- This piece rocks a toy robot's leg: a crank pin drives it, and the leg plugs onto it.
- Datum: the hip pivot's axis, with the piece hanging straight down.
- Hip pivot: 3.6 mm across, with 2.0 mm between its wall and the retaining cap.
- Crank: axis 28.6 mm below, pin 3.6 mm across on a 4.5 mm throw, full turns at 48 rpm. Between the crank's face and the pin's cap there is the same 2.0 mm, in line with the hip's.
- Leg: two sockets, 2.0 mm across and 3.4 mm deep, 5.3 mm above and below the hip axis, on the outboard side. The leg comes off by hand.
- Load: up to 1.5 N from the pin, sideways.
- Dry; a running clearance of 0.2 mm suits the moving fits.
- 200,000 a year.

The hip is fixed and the crank pin goes round, so their distance changes by 4.5 mm each way. A slot takes that up, and one flat piece does the work of a rod with two more joints.

The slot is 3.8 mm wide and 13.2 mm long, which leaves the pin 0.3 mm at each end of its travel. The hip hole is 3.8 mm too. At 1.6 mm thick, the link keeps 0.2 mm free on both faces.

On each side of the slot stands 1.9 mm of material. With the pin at the slot's foot both sides share the 1.5 N, and each bends with 0.75 × 6.6 = 5 N·mm, or 5 MPa, which is little for ABS. Between hip and slot the link narrows from 7.6 to 6.4 mm.

Two 2.0 mm friction pegs, 2.8 mm long, carry the leg. They stand on the outer face only, so the inner face is flat and serves as the mould's parting.

CAD program (build123d, mm):

```python
"""Link."""

import math
from build123d import *

DRAFT = 1.0
LEAD_IN = 0.3
RELIEF, GRIP, LAND = 0.1, 0.04, 0.4      # a peg's core is smaller than its socket, and four lands of this width are larger; both grow with a large peg
PLAY = 0.2       # running clearance, and end float
PEG = 2.5
SMALL_PEG = 2.0
PIVOT = 3.6
PEG_LENGTH = 3.0
CRANK_AXIS = (-11.0, 13.2)      # (y, z) in the robot, like HIP_AXIS; this piece needs only the distance between the two
THROW = 4.5
HIP_AXIS = (-5.0, 41.2)
LINK_THICK = 1.6
LINK_PEG_Z = 5.3
HIP_BEHIND, HIP_ABOVE = HIP_AXIS[0] - CRANK_AXIS[0], HIP_AXIS[1] - CRANK_AXIS[1]
LINK_SPAN = math.hypot(HIP_BEHIND, HIP_ABOVE)
LINK = [(-3.8, 7.4, 3.5), (3.8, 7.4, 3.5), (3.8, -7, 4), (3.2, -11, 4), (3.2, -17, 4), (3.8, -21, 4), (3.8, -37, 3.7), (-3.8, -37, 3.7), (-3.8, -21, 4), (-3.2, -17, 4), (-3.2, -11, 4), (-3.8, -7, 4)]
SIDE, FRONT, TOP = (lambda u, v, w: Vector(w, u, v)), (lambda u, v, w: Vector(u, w, v)), (lambda u, v, w: Vector(u, v, w))
X = Vector(1, 0, 0)
Z = Vector(0, 0, 1)
CUT = Mode.SUBTRACT


def rect(u0, u1, v0, v1, r=0):
    return [(u0, v0, r), (u1, v0, r), (u1, v1, r), (u0, v1, r)]


def centred(u, v, width, height, r=0):
    return rect(u - width / 2, u + width / 2, v - height / 2, v + height / 2, r)


def both_sides(half):
    """An outline from its half at positive u."""
    return half + [(-p[0], *p[1:]) for p in reversed(half) if p[0]]


def sketch(view, outline, level, inset=0.0):
    """The outline with its corner radii, drawn at that level and set in all round."""
    points = [Vector(*p[:2]) for p in outline]
    hand = math.copysign(1, sum(a.cross(b).Z for a, b in zip(points, points[1:] + points[:1])))
    corners = []
    for k, point in enumerate(points):
        into, onward = (point - points[k - 1]).normalized(), (points[(k + 1) % len(points)] - point).normalized()
        point = point + Z.cross(into + onward) * (hand * inset / (1 + into.dot(onward)))
        turn = math.atan2(into.cross(onward).Z, into.dot(onward))
        radius = outline[k][2] if len(outline[k]) > 2 else 0
        radius = radius and max(radius - inset * hand * math.copysign(1, turn), 0.15)
        reach, rise = radius * math.tan(abs(turn) / 2), radius * (1 / math.cos(turn / 2) - 1)
        arc = [point - into * reach, point + (onward - into).normalized() * rise, point + onward * reach] if radius else [point]
        corners.append([view(p.X, p.Y, level) for p in arc])
    edges = []
    for corner, following in zip(corners, corners[1:] + corners[:1]):
        edges += [Edge.make_three_point_arc(*corner)] if len(corner) == 3 else []
        edges.append(Edge.make_line(corner[-1], following[0]))
    return Wire(edges)


def prism(view, outline, start, end, inset=0.0, draft=DRAFT, edge=0.0, bevel=0.0):
    """The outline drawn out from start to end, where it is narrower by the draft and may have a round or bevelled edge."""
    way, slope = math.copysign(1, end - start), math.tan(math.radians(draft))
    narrow = inset + abs(end - start) * slope
    levels = [(start, inset), (end - way * bevel, narrow - bevel * slope), (end, narrow + bevel)] if bevel else [(start, inset), (end, narrow)]
    solid = Solid.make_loft([sketch(view, outline, *level) for level in levels], ruled=True)
    if edge:
        solid = solid.fillet(edge, solid.faces().sort_by(Axis((0, 0, 0), view(0, 0, way)))[-1].edges())
    return solid


def pad(view, outline, start, end, **form):
    add(prism(view, outline, start, end, **form))


def pocket(view, outline, start, end, **form):
    add(prism(view, outline, start, end, **form), mode=CUT)


def turned(at, way, profile):
    """A body of revolution about the line from at along way; profile: (radius, distance) corners, with radii."""
    return Plane(Vector(at), z_dir=way).location * Solid.revolve(Face(sketch(FRONT, profile, 0)), 360, Axis.Z)


def pin(at, way, d, length, root=0.5, lead_in=LEAD_IN):
    return turned(at, way, [(0, -root), (d / 2, -root), (d / 2, length - lead_in), (d / 2 - lead_in, length), (0, length)])


def peg(at, way, d=PEG, length=PEG_LENGTH, root=0.5):
    """A friction peg for a socket of diameter d, with a pilot. Its lands hold 25 to 40 N by size and stay under the yield of ABS, so they spring back at each rebuild.
    The toolmaker leaves them small, and eases their grooves until the first shots hold so."""
    size = max(d / PEG, 1)
    half, grip = LAND * size / 2, GRIP * size
    cross = both_sides([(half, -d), (half, -half), (d, -half), (d, half), (half, half), (half, d)])
    crests = pin(at, way, d + grip, min(length, PEG_LENGTH) * 0.75, root, (grip + RELIEF) / 2 + 0.02)
    add(pin(at, way, d - RELIEF, length, root, LEAD_IN - RELIEF).fuse(crests & Plane(Vector(at), z_dir=way).location * prism(TOP, cross, -root - 1, length, draft=0)))


def bore(at, way, d, depth, lead_in=LEAD_IN * 0.7, clear=0.3):
    add(turned(at, way, [(0, -clear), (d / 2 + lead_in, -clear), (d / 2 + lead_in, 0), (d / 2, lead_in), (d / 2, depth), (0, depth)]), mode=CUT)


with BuildPart() as link:
    pad(SIDE, LINK, 0, LINK_THICK)
    bore((0, 0, 0), X, PIVOT + PLAY, 3)
    pocket(SIDE, centred(0, -LINK_SPAN, PIVOT + PLAY, 2 * THROW + PIVOT + 0.6, PIVOT / 2), -1, 3, draft=0)
    for z in (LINK_PEG_Z, -LINK_PEG_Z):
        peg((LINK_THICK, 0, z), X, SMALL_PEG, PEG_LENGTH - 0.2)

result = link.part
```
